The front legs need their flesh: a hairy tarantula limb that thickens at each joint. Its bones are steel pipes in one plane, 33.7 in diameter at the hinge and 30 at the foot, bent at a radius of 70. From the hinge they run 645, then turn 50° down, 170, 31° down, 460, 10° down, 705 with an unbent joint 460 along it, and 40° back up toward the foot. Pipe insulation of 80 diameter already covers them from 270 to 55 past the last corner, with a second layer of 118 from 270 to 600. The flesh begins 250 from the hinge, where a rubbery collar of 136 diameter meets it, and ends 75 past the last corner against a round foot of 94. It never bends. The leg's motor lifts every gram. It gets rained on, and a silicone coat goes over it. One shape should do for left and right; 40 a year, and no one to carve them.

With no carver and forty a year, a mould pays: the lagged pipes are laid in it and foam is cast round them. The insulation fills most of the section with very light material, so over most of the leg the poured foam is thin, down to between 4 and 5 mm in the slimmest parts of the lower leg and at the thigh's sides near 600. Round the first two bends the insulation fills only a third to two fifths of the section, and the foam is up to nearly 40 mm thick.

The section is oval and swells at the joints. It is about 172 deep and 132 wide three quarters along the thigh, 118 by 116 at the unbent joint and 92 by 90 just beyond that. It starts at 136 and ends at 94 diameter, flush with collar and foot. The foam follows the bends at a 90 mm radius.

Twenty-four shallow furrows run lengthwise as hair and fade toward the mould's parting, which lies in the plane of the bends. The leg is symmetrical about that plane, so one mould makes both sides.

CAD program (CadQuery, mm):

```python
"""The foam of leg 1, cast round its lagged pipes. The hinge is the origin, x runs along the thigh and down is -y."""

import math
import cadquery as cq

THICK_PIPE = {"type": "tube", "d": 33.7, "wall": 1.7}  # upper legs; precision tube to EN 10305-3
THIN_PIPE = {"type": "tube", "d": 30, "wall": 1.2}  # lower legs and palps; precision tube to EN 10305-3
LEGS = {
    1: {"lengths": (645, 170, 460, 460, 245, 275), "turns": (50, 31, 10, 0, -40)},
}
PIPE_BEND_R, FOAM_BEND_R = 70, 90
LAGGING_D, LAGGING_END = 80, 20  # pipe insulation is the limbs' light core, and ends short of the foam
FEMUR_LAGGING_D, FEMUR_LAGGING_END = 118, 45  # a second layer in each femur, up to this far from the knee
FOOT_L, FOOT_PEG, ANKLE_R = 200, 110, 47
LEG_COXA = {"end": 250, "root": 68}
FURROW = 0.11  # depth of the hair furrows over their pitch


def sin(degrees):
    return math.sin(math.radians(degrees))


def cos(degrees):
    return math.cos(math.radians(degrees))


def tan(degrees):
    return math.tan(math.radians(degrees))


def polar(length, degrees):
    return cq.Vector(length * cos(degrees), length * sin(degrees))


def square_to(v):
    """A vector in the XY plane, turned a quarter to the left."""
    return cq.Vector(-v.y, v.x)


def corners(limb):
    """The corners of a limb's centre line in its own plane, from the hinge to the tip."""
    points, angle = [cq.Vector(0, 0)], 0
    for length, turn in zip(limb["lengths"], (*limb["turns"], 0)):
        points.append(points[-1] + polar(length, angle))
        angle -= turn
    return points


def toward(a, b, distance):
    return a + (b - a).normalized() * distance


def bent_line(points, radius):
    """Straights through the points, joined by bends of one radius."""
    edges, last = [], points[0]
    for before, corner, after in zip(points, points[1:], points[2:]):
        turn = math.degrees((corner - before).getAngle(after - corner))
        if turn > 0.01:
            start, end = (toward(corner, other, radius * tan(turn / 2)) for other in (before, after))
            edges += [cq.Edge.makeLine(last, start), cq.Edge.makeTangentArc(start, corner - before, end)]
            last = end
    return cq.Wire.assembleEdges([*edges, cq.Edge.makeLine(last, points[-1])])


def hairy(a, b, ridges, depth=FURROW):
    """Half an elliptic outline from (a, 0) over (0, b) to (-a, 0), with an uneven hair furrow between each two ridges."""
    step = 180 / ridges

    def reach(angle):
        return math.hypot(a * cos(angle), b * sin(angle))

    tops = []
    for k in range(ridges + 1):
        before, after = (k - 0.5) * step, (k + 0.5) * step
        tops.append((polar(reach(after), before + 90) - polar(reach(before), after + 90)) * (1 / sin(after - before)))
    points = tops[:1]
    for k, (p, q) in enumerate(zip(tops, tops[1:])):
        sunk = depth * (0.7 + 0.3 * sin(137 * k)) * min(1, 2.5 * sin((k + 0.5) * step))  # furrows fade toward the mould's parting
        points += [p + (q - p) * (0.5 + 0.12 * sin(222 * k)) + square_to(q - p) * sunk, q]
    return points


def ring(plane, half):
    points = half + [cq.Vector(p.x, -p.y) for p in half[-2:0:-1]]
    return [plane.origin + plane.xDir * p.x + plane.yDir * p.y for p in points]


def skin(sections):
    """A ruled loft through sections that stand close together. A furrow's flank that twists is creased across."""
    patches = [sections[0][::-1], sections[-1]]
    for near, far in zip(sections, sections[1:]):
        for k in range(len(near)):
            a, b, c, d = near[k - 1], near[k], far[k], far[k - 1]
            twist = (b - a).cross(d - a).normalized().dot(c - a)
            patches += [(a, b, c, d)] if abs(twist) < 1e-8 else [(a, b, c), (a, c, d)] if k % 2 else [(a, b, d), (b, c, d)]
    faces = [cq.Face.makeFromWires(cq.Wire.makePolygon(patch, close=True)) for patch in patches]
    return cq.Solid.makeSolid(cq.Shell.makeShell(faces))


def eased(rows, at):
    """The sizes at a place between two rows."""
    a, b = next(pair for pair in zip(rows, rows[1:]) if at <= pair[1][0] + 1e-6)
    share = (1 - cos(180 * (at - a[0]) / (b[0] - a[0]))) / 2
    return [u + (v - u) * share for u, v in zip(a[1:], b[1:])]


def limb_rows(limb, radius, end):
    """Distance along the limb, half depth and half width: each joint swells."""
    marks, run = [], 0
    for length, turn in zip(limb["lengths"], limb["turns"]):
        saved = radius * (tan(abs(turn) / 2) - math.radians(abs(turn)) / 2)
        marks.append(run + length - saved)
        run += length - 2 * saved
    knee, cap, shin, wrist, ankle = marks
    return [(LEG_COXA["end"], LEG_COXA["root"], LEG_COXA["root"]), (0.75 * knee, 86, 66), (knee, 76, 64), (cap - 20, 66, 60), (cap + 70, 55, 50), (shin - 120, 53, 48), (shin - 10, 62, 59),
            (shin + 85, 49, 46), (wrist - 100, 50, 47), (wrist, 59, 58), (wrist + 85, 46, 45), (ankle - 85, 48, 46), (ankle - 10, 56, 55), (end, ANKLE_R, ANKLE_R)]


def peg_end(limb):
    ankle, tip = corners(limb)[-2:]
    return toward(tip, ankle, FOOT_L - FOOT_PEG)


def limb_outside(limb):
    *joints, tip = corners(limb)
    line = bent_line([*joints, toward(tip, joints[-1], FOOT_L)], FOAM_BEND_R)
    total = line.Length()
    rows = limb_rows(limb, FOAM_BEND_R, total)
    start, span = rows[0][0], total - rows[0][0]
    count, sections = round(span / 24), []
    for k in range(count + 1):
        at = start + span * k / count
        along = line.tangentAt(at / total)
        plane = cq.Plane(line.positionAt(at / total), square_to(along), along)
        sections.append(ring(plane, hairy(*eased(rows, at), 12, depth=FURROW / 2)))
    return skin(sections)


def solid_pipe(points, d):
    line = bent_line(points, PIPE_BEND_R)
    plane = cq.Plane(line.positionAt(0), (0, 0, 1), line.tangentAt(0))
    return cq.Workplane(plane).circle(d / 2).sweep(line)


def lagging_line(limb):
    root, knee, *middle, _, ankle, tip = corners(limb)
    start = LEG_COXA["end"] + LAGGING_END
    return [toward(root, knee, start), knee, *middle, ankle, toward(tip, ankle, FOOT_L + LAGGING_END)]


def femur_lagging_length(limb):
    return limb["lengths"][0] - FEMUR_LAGGING_END - LEG_COXA["end"] - LAGGING_END


def make_femur_lagging(limb):
    return (
        cq.Workplane("YZ", origin=(LEG_COXA["end"] + LAGGING_END, 0, 0))
        .circle(FEMUR_LAGGING_D / 2)
        .extrude(femur_lagging_length(limb))
    )


def limb_core(limb):
    """The lagged pipes, as they lie in the mould."""
    first, second, *_, ankle, last = line = lagging_line(limb)
    return (
        solid_pipe(line, LAGGING_D)
        .union(make_femur_lagging(limb))
        .union(solid_pipe([cq.Vector(0, 0), toward(first, second, 1)], THICK_PIPE["d"]))
        .union(solid_pipe([toward(last, ankle, 1), peg_end(limb)], THIN_PIPE["d"]))
    )


limb = LEGS[1]

result = cq.Workplane(obj=limb_outside(limb)).cut(limb_core(limb))
```
